A delta robot's three drives and legs meet in this level plate, which also spreads 75 W of motor heat; 80 are needed a year. From the robot's axis, in mm, with x along an arm and y along its shoulder axis (at x 68, 45 below the underside), each 120° sector has: a drive bracket below with M6 threads at 34/33, 102/33, 62/60, 102/60 and 5 mm dowels at 48/33, 84/60; a leg head above with M6 threads at 52.5/226, 83.5/226, 58/239, 78/239 and dowels at 52.5/209, 83.5/209; a cover, 91 wide to y 131 and 62 at y 248, with M3 threads at 29/91, 107/91, 40/217, 96/217; and a heat bar with M5 screws at 68/126, 68/166. M4 screws hold cable fixings below and a connector box on the second sector's outer edge, the arms (26 wide, centred on y 0) swing up to 54° past the plate, and a crash twists one drive with 630 N m.

Three drives, three legs and the heat all call for one stiff, conducting piece, so it is 6061-T6. A laser-cut blank of 20 mm plate is milled to 17 mm, which needs no die at 80 a year.

Each sector is a lobe with the cover's outline, 91 mm wide and tapering to 62. Between the lobes the edge steps back to x 66, from y -17 to 26, and the arm rises through that notch. The webs that join the lobes are 7 mm thick.

If one lobe took the whole 630 N m, torsion would give about 110 MPa where it meets the leg, before the holes are counted. That is below the alloy's yield in shear, about 160 MPa.

Bracket and cover screws enter from above and leg screws from below, all counterbored. Dowels are pressed 7 mm deep and fix the drives' places. The box's M4 threads sit at mid-thickness in the edge. Three spare M4 threads on top can take a valve or a camera.

The model, in FreeCAD:

```python
"""Top plate."""

import math
import FreeCAD as App
import Part
from FreeCAD import Vector

Z = Vector(0, 0, 1)
SIDES = (-1, 1)
DRIVE_ANGLES = (0, 120, 240)
SHOULDER_R = 68
PLATE_T = 17
LOBE_FRONT, LOBE_KINK, LOBE_END = 26, 131, 248
LOBE_W, LOBE_END_W, LOBE_R, KINK_R = 91, 62, 25, 35
NOTCH_X, NOTCH_Y, NOTCH_R = 66, -17, 7  # the notch that the arm rises into
WEB_X, WEB_Y, WEB_T = 100, -52, 7  # the thin web between two lobes
RECESS_R = 4.5
BRACKET_SCREWS = [(-34, 33), (34, 33), (-6, 60), (34, 60)]  # x from the shoulder axis
BRACKET_DOWELS = [(-20, 33), (16, 60)]
COVER_SCREW_Y = (91, 217)
HEAD_SCREWS = [(-15.5, 226), (15.5, 226), (-10, 239), (10, 239)]
HEAD_DOWELS = [(-15.5, 209), (15.5, 209)]
SPARE_R = 50.5  # three M4 on top, for a valve or a camera
BRACKET_SINK, COVER_SINK, HEAD_SINK = 9, 7, 7  # counterbore depths
DOWEL_D = 5
DOWEL_DEPTH = 7
DOWEL_SEAT = DOWEL_DEPTH + 1
PLATE_TAP = 13
CAP = {3: (5.5, 2.5, 0.5, 3.4, 6.5), 4: (7, 3, 0.7, 4.5, 8), 5: (8.5, 4, 0.8, 5.5, 10), 6: (10, 5, 1, 6.6, 11), 8: (13, 6, 1.25, 9, 15)}
CLEAR = {d: row[3] for d, row in CAP.items()}
CBORE = {d: row[4] for d, row in CAP.items()}
COVER_WALL = 2  # the cover's wall, where the tapped blocks for its screws are glued inside it
BLOCK_W = 9
BRIDGE_Y = 146
BRIDGE_SCREWS = (-20, 20)
GLUE = 0.1
TAPER = math.degrees(math.atan((LOBE_W - LOBE_END_W) / 2 / (LOBE_END - LOBE_KINK)))
LOBE_EDGE = (App.Placement(Vector(), App.Rotation(Z, DRIVE_ANGLES[1]))
             * App.Placement(Vector(SHOULDER_R + LOBE_W / 2, LOBE_KINK, 0), App.Rotation(Z, TAPER)))
BOX_SCREWS = (12, 36, 60)  # M4 in the plate's edge
PLATE_EARTH = (29, 153)
SLANT, SLANT_Y = 40, 100  # its angle to x, and where it crosses the motor's axis
GUIDE_SCREW, FORK_SCREW = (-57, 66), (4.5, 6)  # for a cable guide under the plate: one by each drive, with x from the shoulder axis, and one measured from the robot's axis
P_CLIPS = {4: (10, 1.2, 4.4, 10), 5: (10, 1.2, 4.4, 10.5), 8: (10, 1.2, 4.4, 12)}  # width, thickness, hole, cable to screw
POWER_CLIP, SIGNAL_CLIP = 8, 5  # each is under its cable's size, and grips it
POWER_CLIP_X, LANE_X, LANE_CLIP_Y = 5, 25.5, (187, 116)  # on the slant, and in the lane beside the heat bridge


def turned(point, angle):
    x, y = point
    c, s = math.cos(math.radians(angle)), math.sin(math.radians(angle))
    return x * c - y * s, x * s + y * c


def on_plate(points):
    """Points of one lobe, with x from the shoulder axis, on all three lobes."""
    return [turned((SHOULDER_R + x, y), a) for a in DRIVE_ANGLES for x, y in points]


def on_slant(x):
    """The point of the cables' slant at that x."""
    return x, SLANT_Y + x * math.tan(math.radians(SLANT))


def under_lobe(k, x, y):
    """A point on the plate's underside, with x from the shoulder axis of lobe k."""
    return turned((SHOULDER_R + x, y), DRIVE_ANGLES[k])


def clip_screw(size, k, x, y, facing):
    """The screw of a clip that holds its cable at x, y."""
    dx, dy = turned((P_CLIPS[size][3], 0), facing)
    return under_lobe(k, x + dx, y + dy)


def cover_block(side, y):
    """A block's screw."""
    slant = math.radians(TAPER) * (y > LOBE_KINK)
    x = LOBE_W / 2 - (y - LOBE_KINK) * math.tan(slant) - (COVER_WALL + GLUE + BLOCK_W / 2) / math.cos(slant)
    return side * x, y


COVER_SCREWS = [cover_block(side, y) for y in COVER_SCREW_Y for side in SIDES]
BRIDGE_HOLES = on_plate([(0, BRIDGE_Y + y) for y in BRIDGE_SCREWS])
GUIDE_HOLES = [*on_plate([GUIDE_SCREW]), FORK_SCREW]
FAR_DRIVES = (0, 2)  # those whose cables run through the guide
CLIP_HOLES = [*[clip_screw(POWER_CLIP, k, *on_slant(POWER_CLIP_X), SLANT - 90) for k in FAR_DRIVES],
              *[clip_screw(SIGNAL_CLIP, k, -LANE_X, y, facing) for k in FAR_DRIVES for y, facing in zip(LANE_CLIP_Y, (0, 180))],
              clip_screw(SIGNAL_CLIP, 1, LANE_X, LANE_CLIP_Y[0], 180)]
M4_HOLES = [*GUIDE_HOLES, *CLIP_HOLES, under_lobe(1, *PLATE_EARTH)]


def rounded_polygon(corners):
    """A face from corners (x, y, radius); radius 0 leaves a corner sharp."""
    points = [Vector(x, y, 0) for x, y, _ in corners]
    bends = []
    for i, (p, corner) in enumerate(zip(points, corners)):
        radius = corner[2]
        back = (points[i - 1] - p).normalize()
        ahead = (points[(i + 1) % len(points)] - p).normalize()
        half = back.getAngle(ahead) / 2
        reach = radius / math.tan(half)
        middle = p + (back + ahead).normalize() * (radius / math.sin(half) - radius)
        bends.append((p + back * reach, middle, p + ahead * reach, radius))
    edges = []
    for i, (start, middle, end, radius) in enumerate(bends):
        if radius:
            edges.append(Part.Arc(start, middle, end).toShape())
        edges.append(Part.LineSegment(end, bends[(i + 1) % len(bends)][0]).toShape())
    return Part.Face(Part.Wire(edges))


def plate_outline():
    out, back = SHOULDER_R + LOBE_W / 2, SHOULDER_R - LOBE_W / 2
    corners = [(WEB_X, WEB_Y, 5), (NOTCH_X, NOTCH_Y, NOTCH_R), (NOTCH_X, LOBE_FRONT, NOTCH_R), (out, LOBE_FRONT, 2), (out, LOBE_KINK, KINK_R),
               (SHOULDER_R + LOBE_END_W / 2, LOBE_END, LOBE_R), (SHOULDER_R - LOBE_END_W / 2, LOBE_END, LOBE_R), (back, LOBE_KINK, NOTCH_R)]
    return rounded_polygon([(*turned((x, y), a), radius) for a in DRIVE_ANGLES for x, y, radius in corners])


def web_recess():
    """The wedge under a web: between the next lobe's side and the line y = WEB_Y, open outward."""
    side = SHOULDER_R - LOBE_W / 2
    tip = (-2 * side - WEB_Y * math.sqrt(3), WEB_Y)
    return rounded_polygon([(*tip, RECESS_R), (*turned((side, LOBE_KINK + 2), -120), 0),
                            (WEB_X + 20, turned((side, LOBE_KINK), -120)[1], 0), (WEB_X + 20, WEB_Y, 0)])


def holes(points, radius, depth, z=0):
    """Upright cylinders that start at height z."""
    return [Part.makeCylinder(radius, depth, Vector(x, y, z)) for x, y in points]


plate = plate_outline().extrude(Vector(0, 0, PLATE_T))
recess = web_recess().extrude(Vector(0, 0, PLATE_T - WEB_T))
for angle in DRIVE_ANGLES:
    plate = plate.cut(recess.rotated(Vector(), Z, angle))

# counterbored screws: the bracket's and the cover's from above, the head's from below
plate = plate.cut(holes(on_plate(BRACKET_SCREWS + HEAD_SCREWS), CLEAR[6] / 2, PLATE_T)
                  + holes(on_plate(COVER_SCREWS), CLEAR[3] / 2, PLATE_T))
plate = plate.cut(holes(on_plate(BRACKET_SCREWS), CBORE[6] / 2, BRACKET_SINK, PLATE_T - BRACKET_SINK)
                  + holes(on_plate(COVER_SCREWS), CBORE[3] / 2, COVER_SINK, PLATE_T - COVER_SINK)
                  + holes(on_plate(HEAD_SCREWS), CBORE[6] / 2, HEAD_SINK))

# blind holes
spare_holes = [turned((SPARE_R, 0), a) for a in DRIVE_ANGLES]
plate = plate.cut(holes(spare_holes, 2, PLATE_TAP, PLATE_T - PLATE_TAP)
                  + holes(on_plate(BRACKET_DOWELS), DOWEL_D / 2, DOWEL_SEAT)
                  + holes(on_plate(HEAD_DOWELS), DOWEL_D / 2, DOWEL_SEAT, PLATE_T - DOWEL_SEAT))
plate = plate.cut(holes(M4_HOLES, 2, PLATE_TAP) + holes(BRIDGE_HOLES, 2.5, PLATE_TAP))
inward = LOBE_EDGE.Rotation.multVec(Vector(-1, 0, 0))
plate = plate.cut([Part.makeCylinder(2, PLATE_TAP, LOBE_EDGE.multVec(Vector(0, y, PLATE_T / 2)), inward) for y in BOX_SCREWS])

result = plate.removeSplitter()
Part.show(result)
```
